Behind the loading hole of a camper cabinet, only a narrow strip of 15 mm worktop is left, and this part has to hold it up. It runs 1,650 mm between two end uprights, directly under the worktop; from the tailgate upright's face, two 15 mm dividers stand at 220 to 235 and 1,096 to 1,111, and their rear edges will be notched to suit it, up to 100 mm down and 27 mm in from the van's wall. Someone may put 55 kg on the strip midway between the dividers, where it should sag little more than 2 mm. Once the cabinet stands against the wall, the end and worktop joints can be reached only from inside; 300 a year.

Sag over the 861 mm between dividers settles the shape. A board on edge, 70 high and 15 thick, has a second moment of 15 x 70³ / 12 = 428,750 mm⁴. With 540 N at midspan and 8,000 N/mm² it sags 2.1 mm; at half the height it would sag eight times as much.

It is birch plywood, the cabinet's own board, cut as one 1,650 mm strip, so it runs unbroken past both dividers.

A cam and a dowel at each end join the uprights, and two more cams in the top edge pull the worktop down at 665 and 1,355. All four cam bores face inward, where they can be reached with the wall behind. Two countersunk holes at each divider take 40 mm screws from the back, driven before the cabinet is put in place.

CAD program (CadQuery, mm):

```python
"""Top rail, drawn lying on its inward face.

x runs from the tailgate upright's face, y up to the worktop, z toward the van's wall.
The _Y and _YS places count from the worktop's tailgate end, 25 mm before that face; the _ZS heights count from the floor.
"""

import cadquery as cq

PLY = 15
LENGTH, HEIGHT = 2110, 743
OVERHANG = 10
TOP = HEIGHT - PLY  # underside of the worktop
NEAR_Y = OVERHANG
FAR_Y = LENGTH - OVERHANG - PLY
BAY_W = 395  # fridge bay
STEP_Y = FAR_Y - BAY_W - PLY
END_DIVIDER_Y = 245
RAIL_H, RAIL_SCREW_ZS = 70, (674, 698)  # rear rails
CUPBOARD_Y = 1145
CAM_D, CAM_DEPTH, CAM_EDGE = 15, 12, 24
BOLT_HOLE = 8
RAIL_CAM_YS, RAIL_PITCH = (690, 1380), 32
DOWEL_D, DOWEL_L, DOWEL_IN = 6, 30, 12
SCREW_D, SCREW_CLEAR = 3.5, 4
MOUNT = 9
DIVIDER_Y = CUPBOARD_Y - MOUNT - PLY
FRAME_Y, FRAME_L = NEAR_Y + PLY, STEP_Y - NEAR_Y - PLY

# A cam, reached from inside the pod, over a dowel.
cam_y, dowel_y = (RAIL_H + RAIL_PITCH) / 2, (RAIL_H - RAIL_PITCH) / 2
top_cam_xs = [y - FRAME_Y for y in RAIL_CAM_YS]
screws = [(y + PLY / 2 - FRAME_Y, z - (TOP - RAIL_H))
          for y in (END_DIVIDER_Y, DIVIDER_Y) for z in RAIL_SCREW_ZS]

rail = (
    cq.Workplane("XY")
    .box(FRAME_L, RAIL_H, PLY, centered=False)
    .faces(">Z")
    .workplane(origin=(0, 0, PLY))
    .pushPoints(screws)
    .cskHole(SCREW_CLEAR, 2 * SCREW_D, 90)
)

cams = (
    cq.Workplane("XY")
    .pushPoints([(CAM_EDGE, cam_y), (FRAME_L - CAM_EDGE, cam_y),
                 *[(x, RAIL_H - CAM_EDGE) for x in top_cam_xs]])
    .circle(CAM_D / 2)
    .extrude(CAM_DEPTH)
)
top_bolts = (
    cq.Workplane("XZ", origin=(0, RAIL_H, 0))
    .pushPoints([(x, PLY / 2) for x in top_cam_xs])
    .circle(BOLT_HOLE / 2)
    .extrude(CAM_EDGE - 4)
)
rail = rail.cut(cams).cut(top_bolts)

for x, way in ((0, 1), (FRAME_L, -1)):
    end = cq.Workplane("YZ", origin=(x, 0, 0))
    bolt = end.center(cam_y, PLY / 2).circle(BOLT_HOLE / 2).extrude(way * (CAM_EDGE - 4))
    dowel = end.center(dowel_y, PLY / 2).circle(DOWEL_D / 2).extrude(way * (DOWEL_L - DOWEL_IN + 1))
    rail = rail.cut(bolt).cut(dowel)

result = rail
```
